- Carries and guides the rubber track of a small push-along toy, one at each end of each track.
- Turns freely on a fixed steel pin, 2.02 mm in diameter.
- Sits between two fixed thrust faces 5.2 mm apart, which reach no more than 6 mm from the axis.
- The belt is moulded with an inside end radius of 7.9 mm, and has to be pushed out by 0.8 mm to get its tension.
- Guide horns along the middle of the belt are 1.6 mm wide and 1.8 mm high. They must keep the belt from walking off.
- Worst load is about 4 N, when the toy is close to tipping onto one corner.
- Runs dry, among dust and carpet fluff.
- 200,000 a year.

A dry plastic bearing on steel points to acetal. At 4 N over a 2 x 4.8 mm bearing the pressure is only 0.4 MPa. The bore is 2.3 mm, which leaves 0.28 mm of play for dust.

The tread radius is 7.9 + 0.8 = 8.7 mm. The width is 4.8 mm, 0.2 mm short of each thrust face. A central groove splits the tread into two rims. It is 2.0 mm wide at the root and 2.4 mm at the top, so the horns enter easily, and it leaves 1 mm under their tips.

A solid wheel would sink and cool slowly, so each side has an annular pocket. Hub, web and rims are then all about 1.2 to 1.6 mm thick. The wheel is moulded in a multi-cavity tool and drawn along its axis, with two slides for treads and groove. The gate sits on the rim's side, outside the reach of the thrust faces.

CAD program (FreeCAD, mm):

```python
"""Wheel. Two rims, with the groove for the belt's horns between them."""

import FreeCAD as App
import Part
from FreeCAD import Vector

RUNNING = 2.3
WHEEL_Z = 10
BELT_T = 1.2
CLEAT = 0.9
HORN, HORN_W = 1.8, 1.6  # guide horns inside the belt run in a groove of the wheels
STRETCH = 0.8
BELT_R = WHEEL_Z - CLEAT - BELT_T
WHEEL_R, WHEEL_W = BELT_R + STRETCH, 4.8


def lathed(*points):
    """Points (x, radius), revolved about x."""
    outline = [Vector(x, r, 0) for x, r in points]
    face = Part.Face(Part.makePolygon(outline + outline[:1]))
    return face.revolve(Vector(0, 0, 0), Vector(1, 0, 0), 360)


root, groove = BELT_R - HORN - 0.2, HORN_W / 2 + 0.2
half = [
    (groove, root),
    (groove + 0.2, WHEEL_R),
    (WHEEL_W / 2, WHEEL_R),
    (WHEEL_W / 2, root - 1.3),
    (0.8, root - 1.5),
    (0.8, 2.5),
    (WHEEL_W / 2, 2.4),
    (WHEEL_W / 2, RUNNING / 2),
]

result = lathed(*((-x, r) for x, r in half), *half[::-1])
Part.show(result)
```
